- Holds the front ball bearing of a hollow shaft inside a cast housing, close behind a mitre gear.
- Datum: the gears' apex; z runs back along the shaft.
- Bearing: 30 × 55 × 13 mm, front face at z = 72, against the gear's back: a hub 48 mm across, and 37 mm over its last 1 mm.
- Housing: an open chamber up to z = 110, then a 92 mm bore to z = 136 and a 100 mm bore to z = 147.
- The part goes in from behind. A reducer's pilot then enters the 100 mm bore and closes it at z = 143.
- A rubber ring, 92 mm inside with a 2.5 mm cord, takes up the play along z.
- The shaft behind the bearing is 35 mm across.
- At 24 N·m the gear loads the bearing with about 800 N across and 170 N backward.
- 20 a year, in grease.

The bearing should sit right behind the gear, but the housing's bore ends 38 mm further back. The carrier bridges that with a nose 70 mm across that reaches forward into the chamber from z = 111 to 72. Some 800 N on a 7.5 mm wall is a light load, so aluminium does.

All diameters share one axis, which makes it a turned part from bar. The 55 mm seat is cut 0.02 mm small to grip the outer ring, and a shoulder behind it takes the gear's thrust. Behind that a 48 mm bore clears the shaft.

The body is 91.84 mm across and guides in the 92 mm bore over about 25 mm. A 5 mm flange ends at z = 143, where the reducer's pilot stops it. In front of the flange 2 mm are left for the 2.5 mm rubber ring. Squeezed by a fifth, it presses the carrier back, the same way as the gear does, so there are no screws.

CAD program (FreeCAD, mm):

```python
"""Bearing carrier."""

import FreeCAD as App
import Part
from FreeCAD import Vector

LEAD = 0.5  # lead-in of seats and spigots
WIDE_PLAY = 0.16
TIGHT = 0.02
ROLL_UNIT_HEIGHT = 65
ROLL_UNIT_PILOT = 100
PILOT_H = 4
RING_FACE = -420
ROOT_X = RING_FACE + ROLL_UNIT_HEIGHT
APEX_X = -208  # where the bevel gears' axes meet
ROOT_BORE = 92
TUBE_BEARING = (30, 55, 13)
DRIVER_Z = (43, 72)
CARRIER_FLANGE = 5


def half_section(*points):
    """Half the section of a round piece: corners (radius, z), with a third number where one is chamfered."""
    outline = []
    for before, (r, z, *edge), after in zip(points[-1:] + points[:-1], points, points[1:] + points[:1]):
        corner = Vector(r, 0, z)
        if edge:
            for p in (before, after):
                direction = (Vector(p[0], 0, p[1]) - corner).normalize()
                outline.append(corner + direction * edge[0])
        else:
            outline.append(corner)
    return Part.Face(Part.makePolygon(outline + outline[:1]))


CARRIER_Z = (DRIVER_Z[1], APEX_X - ROOT_X - PILOT_H)
CARRIER_OUTSIDE = [(35, CARRIER_Z[0], 1), (35, CARRIER_Z[1] - 32), ((ROOT_BORE - WIDE_PLAY) / 2, CARRIER_Z[1] - 32, 1), ((ROOT_BORE - WIDE_PLAY) / 2, CARRIER_Z[1] - CARRIER_FLANGE),
                   (ROLL_UNIT_PILOT / 2 - 0.2, CARRIER_Z[1] - CARRIER_FLANGE), (ROLL_UNIT_PILOT / 2 - 0.2, CARRIER_Z[1], LEAD)]
CARRIER_BORE = [((TUBE_BEARING[1] - TIGHT) / 2, CARRIER_Z[0], LEAD), ((TUBE_BEARING[1] - TIGHT) / 2, CARRIER_Z[0] + TUBE_BEARING[2]), (24, CARRIER_Z[0] + TUBE_BEARING[2]), (24, CARRIER_Z[1], LEAD)]


def make_bearing_carrier():
    """An O-ring in the housing presses it onto the reducer's pilot, as the gears' thrust does; z runs back from the gears' apex."""
    section = half_section(*CARRIER_OUTSIDE, *CARRIER_BORE[::-1])
    return section.revolve(Vector(0, 0, 0), Vector(0, 0, 1), 360)


result = make_bearing_carrier()
Part.show(result)
```
